Inside a small robot joint, one part has to close the back of the reduction gear, hold a shaft seal and carry the motor shaft's front bearing. Take the gear's rear face as datum; it has three M3 threads, 6 mm deep, on a 43 mm circle. The housing's 54 mm bore runs 3.15 mm past that face and then narrows to 50 mm. The bearing, 17 x 26 x 5 mm, lies from 4 to 9 mm, and a wave washer presses it toward the gear with 60 N. The seal is 17 x 23 x 3 mm and starts at the gear's face. From 6 mm on, the motor's windings leave a free bore of 35.6 mm. Grease stands on the gear side and must not reach the motor, whose shaft turns at about 3,000 rpm. 450 a year.

Seal and bearing run on the same shaft, and the housing's bore centres the plate, so three diameters must share one axis. I turn the part in 6061-T6 and cut those seats in one chucking.

The disc is 53.96 mm in diameter, a close sliding fit in the bore, and 3 mm thick. That leaves 0.15 mm behind it, so the plate never touches the housing's step and the gear seats on its own flange. A hub rises to 9 mm. At 32 mm across it clears the windings by 1.8 mm all round and leaves 3 mm of wall round the bearing.

The 26 mm bearing seat ends on a ledge 1.5 mm wide, which takes the washer's 60 N. Below it a 23 mm bore holds the seal, with 1 mm to spare before the bearing. Three 3.4 mm holes take the screws into the gear. The plate goes on with flange sealant between its face and the gear's, since grease would otherwise creep between them to the screw holes and the rim, and so into the motor. Chamfers lead the bearing and seal in.

CAD program (build123d, mm):

```python
"""Small inner plate. The gear's rear face lies at z = 31, and z runs toward the motor."""

from math import cos, hypot, radians, sin
from types import SimpleNamespace as Sizes
from build123d import *

CLEAR = {2.5: 2.9, 3: 3.4, 4: 4.5, 5: 5.5, 6: 6.6, 8: 9, 10: 11, 12: 13}  # ISO 273
WRIST_LENGTH = 94.65
WEE = Sizes(name="Small", n=8, m=3, circle=31, pilot=25, spigot=2, rim=36, t=2.5, twist=13, eye=7.2, screw=8, washer=0.5)
SMALL = Sizes(name="Small", joint=WEE, r=37.5, port_r=36.5, out=53, port=WRIST_LENGTH - 53, blend=7, top=112, lid_low=65, lid_high=91.5, lid_edge=9,
              lid_posts=(50, 180, 310), post_r=27.5, lid_pocket=3.2, nose=5.7, ring=6.1, neck=11.6, neck_r=35.2, room=34, port_room=23, sleeve=28.5, moat=None,
              hub=5.5, hub_r=22.5, hub_pilot=10, out_n=6, out_m=3, out_r=17, out_screw=10, dowel=(4, 10), dowel_at=90,
              gear_r=27, gear_rim=33.5, gear_seat=15, gear_t=5, gear_end=31, gear_n=6, gear_m=3, gear_circle=30.5, gear_screw=10, cup=18, cup_z=17, wave=7,
              tube=5, tube_bore=3.5, tube_race=(4.5, 7, 3), bore=5.75, end=8, journal=8.5, race=13, race_w=5, press=0.005, preload=60,
              seal=11.5, seal_w=3, snout=7, rotor_seat=10, plate_t=3, plate_circle=21.5,
              stator=25, gap=17.5, stack_z=41, stack=14, coil=4, wall=60.5, floor=69, star=17, washer=(11.5, 130), clip=(7.6, 1), code=12,
              brake_at=100, board=31.5, board_hole=6.5, notch=19, side_notch=(143, 23), rated=11, peak=28,
              plugs=((-16, 0), (5, 14), (5, -13)), sensor_plugs=((-10, 20), (-9, -22), (-9, -14)), phase_wire=("AWG24 PTFE", 1.2))
DOWN = (Align.CENTER, Align.CENTER, Align.MAX)
CUT = Mode.SUBTRACT


def polar(r, angle):
    return r * cos(radians(angle)), r * sin(radians(angle))


def circle_of(r, n, start=0.0):
    return [polar(r, start + 360 * k / n) for k in range(n)]


def at_height(points, z):
    return [(x, y, z) for x, y in points]


def chamfered(profile):
    """A half section (r, z); a third number chamfers that corner."""
    points = []
    for k, (r, z, *edge) in enumerate(profile):
        for other in (profile[k - 1], profile[(k + 1) % len(profile)]) if edge else ():
            share = edge[0] / hypot(other[0] - r, other[1] - z)
            points.append((r + (other[0] - r) * share, z + (other[1] - z) * share))
        if not edge:
            points.append((r, z))
    return points


def outline(points, plane=Plane.XY):
    """A closed sketch through points; a third number rounds that corner."""
    with BuildSketch(plane) as sketch:
        with BuildLine():
            Polyline([p[:2] for p in points], close=True)
        make_face()
        for x, y, radius in (p for p in points if len(p) == 3):
            fillet(sketch.vertices().sort_by_distance((x, y, 0))[0], radius)
    return sketch.sketch


def turn(profile, mode=Mode.ADD):
    revolve(outline(chamfered(profile), Plane.XZ), Axis.Z, mode=mode)


def drilled(d, depth):
    Cylinder(d / 2, depth, align=DOWN, mode=CUT)


def plate_screws(j):
    return circle_of(j.plate_circle, 3, 60)


def front_bearing_z(j):
    return j.stack_z - 1 - j.race_w


j = SMALL

seat, top = front_bearing_z(j), j.stack_z - 1
with BuildPart() as piece:
    turn([(j.seal, j.gear_end, 0.4), (j.gear_r - 0.02, j.gear_end), (j.gear_r - 0.02, j.gear_end + j.plate_t, 0.5), (j.race + 3, j.gear_end + j.plate_t), (j.race + 3, top, 0.4),
          (j.race, top, 0.4), (j.race, seat), (j.seal, seat)])
    with Locations(at_height(plate_screws(j), j.gear_end + j.plate_t)):
        drilled(CLEAR[3], j.plate_t)

result = piece.part
```
